Operators press four keys on the front panel of a power strip's control module. Design the key that sits over each switch. Heights are in mm from the panel's outer surface, positive toward the user.

- The panel is 2 thick, with a round hole of 13.2 for each key.
- Key centres are 14.6 apart one way and 15.4 the other.
- Behind each hole stands a switch plunger, 3.5 in diameter. Its tip is at −3.2 and its free length is 9.4.
- The switch needs 3 N, moves 0.3 and returns by itself.
- The key must not fall out at the front, nor keep its switch pressed when the panel is screwed on.
- It is fitted by hand without glue, and should feel soft.
- Dry indoor air, 0 to 60 °C.
- 40,000 a year.

Silicone is soft to the finger and stretches enough to hold itself on the plunger. The key is compression moulded in one piece, with the flash line at its flange, where it cannot be seen.

The button is 12.6 mm across, so it has 0.3 mm a side in the hole. It stands 0.8 mm above the panel and still 0.5 mm when pressed. Its upper edge is rounded by 0.8 mm.

A flange 14 mm across keeps it from coming out at the front. The flange lies 0.4 mm behind the panel, so a small error in height does not press the switch. Neighbouring flanges stay 0.6 mm apart.

Underneath, a socket 3 mm deep has a bore of 3.2 mm. It is stretched over the 3.5 mm plunger and grips it without glue. The plunger centres the key, and the switch's own spring brings it back.

The part in CadQuery (millimetres):

```python
"""Key. z points toward the user; the outer surface of the panel (the fascia) is at z = 7.7, PANEL_Z."""

import cadquery as cq

FASCIA = (185, 50, 8)
FASCIA_WALL = 2
PANEL_DEPTH = 0.3
PANEL_Z = FASCIA[2] - PANEL_DEPTH
CEILING = PANEL_Z - FASCIA_WALL
KEY_D = 12.6
KEY_SEAT = CEILING - 0.4  # the flange stands clear of the fascia, so that no key is held down
CONTROLLER_Z = -8.5  # upper side of the controller board
SWITCH_H = 13
PLUNGER_D = 3.5

seat = cq.Workplane("XY", origin=(0, 0, KEY_SEAT))
key = (
    seat.circle(KEY_D / 2)
    .extrude(FASCIA[2] + 0.5 - KEY_SEAT)
    .faces(">Z")
    .edges()
    .fillet(0.8)
    .union(seat.circle(KEY_D / 2 + 0.7).extrude(-1.2))
)

# a socket that is stretched over the plunger
socket = cq.Workplane("XY", origin=(0, 0, CONTROLLER_Z + SWITCH_H))
key = key.union(socket.circle(3).extrude(-3)).cut(
    socket.circle(PLUNGER_D / 2 - 0.15).extrude(-3)
)

result = key
```
